- Carries one side of a toy robot's front bumper from its drive box. Two per robot, 200,000 a year.
- Datum: the pin that fixes it to the box; all pins and axles run across the robot.
- Further pins at 8, 16 and 32 mm forward, level with the first. Holes 4.9 mm, on the standard 8 mm brick grid.
- Bumper axle: 54.4 mm forward and 19.2 mm down. It is a cross axle, 4.7 mm over the tips with 1.8 mm arms, one arm tilted 53.1 degrees from level, rising to the rear. It must not turn in the beam.
- Neighbouring bricks lie 8 mm apart across the robot.
- A 50 N thumb on the bumper's middle is shared by both sides; at the bumper's end it puts up to 67 N on one.
- Children will reuse it in other models.

The pins lie level, but the axle sits 19.2 mm below them, so one straight row of holes can't reach it. I run six holes level and then bend down at 53.1 degrees, the 3-4-5 angle. Three more steps of 8 mm land on the axle: 14.4 mm forward and 19.2 mm down. Both arms keep the 8 mm hole spacing, which makes the beam useful elsewhere.

The last hole is a cross, in line with its arm, and the other eight take pins. The section is 7.4 × 7.8 mm. With 25 N at the axle and a 50 mm lever to the pin 8 mm forward, the stress is 25 × 50 / 46 = 27 MPa at that hole. ABS holds that, but not the 73 MPa that 67 N on one side gives. It yields at about 40 MPa, so an ABS beam would take only 37 N at the axle. I therefore mould this one in PA6 with 30% glass, which still holds about 100 MPa when moist, or 92 N at the axle. That is over twice as stiff as ABS, so the cross hole's ribs grip by 0.01 mm, where those of an ABS beam would grip by 0.03.

All holes run the same way, so the mould parts at the beam's middle with no slides. Its one gate is at the rear end, so that the glass and the weld lines behind the holes lie along the beam, where they cost it the least strength. Small pockets from both faces thin the webs between holes.

The part in CadQuery (millimetres):

```python
"""Bent beam, in PA6 with 30% glass: x to the rear, y up, z across the robot. The origin is the hole at the bend; the brief's datum pin sits in the last level hole, at x = 40."""

import math
import cadquery as cq

M = 8  # one module
BEAM_W = 7.4
BEAM_T = 7.8
HOLE_D, LAND, RECESS_D, RECESS_DEPTH = 4.9, 2.8, 6.2, 0.8
POCKET_DEPTH, POCKET_Y, POCKET_R = 2.8, (1.3, 2.6), 3.99
AXLE_D, AXLE_ARM = 4.7, 1.8
AXLE_PLAY, RIB_W = 0.1, 0.8  # a cross hole clears its axle all round, but for two ribs
GRIP = 0.01  # of those ribs on one pair of tips: they spring the ring oval, so that a hole slides at 3 to 10 N, with under 10 MPa in its wall; softer ABS would need 0.03
DRAFT = 0.6
BEND = math.degrees(math.atan2(4, 3))  # the system's 3-4-5 bend
SLOPE = math.tan(math.radians(DRAFT))


def turned(*profile):
    """A body of revolution about z from its (radius, z) corners."""
    return cq.Workplane("XZ").polyline(profile).close().revolve(360, (0, 0, 0), (0, 1, 0))


def pin_hole():
    """Through hole along z: a land that grips in the middle, then draft, and a recess at each mouth."""
    floor = BEAM_T / 2 - RECESS_DEPTH
    mouth = [
        (HOLE_D / 2, LAND / 2),
        (HOLE_D / 2 + (floor - LAND / 2) * SLOPE, floor),
        (RECESS_D / 2 - 0.03, floor),
        (RECESS_D / 2 + 0.02, BEAM_T / 2 + 0.5),
        (0, BEAM_T / 2 + 0.5),
    ]
    return turned(*[(r, -z) for r, z in mouth[::-1]], *mouth)


def cross_hole():
    """Cross hole along z for a straight pull: a land with the ribs about z = 0, and draft out to each mouth."""
    arm, radius = AXLE_ARM + AXLE_PLAY, (AXLE_D + AXLE_PLAY) / 2
    length = M / 2 - LAND / 2
    grow = length * SLOPE

    ribs = (
        cq.Workplane("XY")
        .rect(RIB_W, M)
        .extrude(LAND / 2, both=True)
        .cut(cq.Workplane("XY").circle((AXLE_D - GRIP) / 2).extrude(LAND / 2 + 1, both=True))
    )
    land = (
        cq.Workplane("XY")
        .box(M, arm, LAND)
        .union(cq.Workplane("XY").box(arm, M, LAND))
        .intersect(cq.Workplane("XY").circle(radius).extrude(LAND / 2, both=True))
        .cut(ribs)
    )

    def bar(width, height):
        return (
            cq.Workplane("XY", origin=(0, 0, LAND / 2))
            .rect(width, height)
            .workplane(offset=length)
            .rect(width + 2 * grow, height + 2 * grow)
            .loft(ruled=True)
        )

    mouth = (
        bar(M, arm)
        .union(bar(arm, M))
        .intersect(turned((0, LAND / 2), (radius, LAND / 2), (radius + grow, M / 2), (0, M / 2)))
    )
    return land.union(mouth).union(mouth.mirror("XY"))


def pocket():
    """Cored from both faces, to one side of the web between two holes that lie on the x axis."""

    def section(z, inset):
        low, high = POCKET_Y[0] + inset, POCKET_Y[1] - inset
        middle = (low + high) / 2

        def half_width(y):
            return M / 2 - math.sqrt((POCKET_R + inset) ** 2 - y**2)

        return (
            cq.Workplane("XY", origin=(0, 0, z))
            .moveTo(-half_width(low), low)
            .lineTo(half_width(low), low)
            .threePointArc((half_width(middle), middle), (half_width(high), high))
            .lineTo(-half_width(high), high)
            .threePointArc((-half_width(middle), middle), (-half_width(low), low))
            .close()
            .val()
        )

    floor = section(BEAM_T / 2 - POCKET_DEPTH, POCKET_DEPTH * SLOPE)
    core = cq.Solid.makeLoft([floor, section(BEAM_T / 2, 0)], True)
    return cq.Workplane(obj=core).mirror("XY", union=True)


def row(count, angle=0.0):
    """Hole centres along one arm of a beam."""
    return [(k * M * math.cos(math.radians(angle)), k * M * math.sin(math.radians(angle))) for k in range(count)]


def blank(level_end, leg_end):
    """The bent bar without its holes, drafted both ways from its middle."""
    r = BEAM_W / 2
    (lx, _), (ex, ey) = level_end, leg_end
    c, s = math.cos(math.radians(BEND)), math.sin(math.radians(BEND))
    half = math.radians(BEND / 2)
    return (
        cq.Workplane("XY")
        .moveTo(r * math.tan(half), -r)
        .lineTo(lx, -r)
        .threePointArc((lx + r, 0), (lx, r))
        .lineTo(0, r)
        .threePointArc((-r * math.sin(half), r * math.cos(half)), (-r * s, r * c))
        .lineTo(ex - r * s, ey + r * c)
        .threePointArc((ex - r * c, ey - r * s), (ex + r * s, ey - r * c))
        .close()
        .extrude(BEAM_T / 2, taper=DRAFT)
        .mirror("XY", union=True)
    )


level = row(6)
leg = row(4, 180 + BEND)

result = blank(level[-1], leg[-1])

hole = pin_hole()
for x, y in level + leg[1:-1]:
    result = result.cut(hole.translate((x, y, 0)))

result = result.cut(cross_hole().rotate((0, 0, 0), (0, 0, 1), BEND).translate((*leg[-1], 0)))

cores = pocket()
for arm, angle in ((level, 0), (leg, 180 + BEND)):
    for a, b in zip(arm, arm[1:]):
        for side in (0, 180):
            web = cores.rotate((0, 0, 0), (0, 0, 1), angle + side)
            result = result.cut(web.translate(((a[0] + b[0]) / 2, (a[1] + b[1]) / 2, 0)))
```
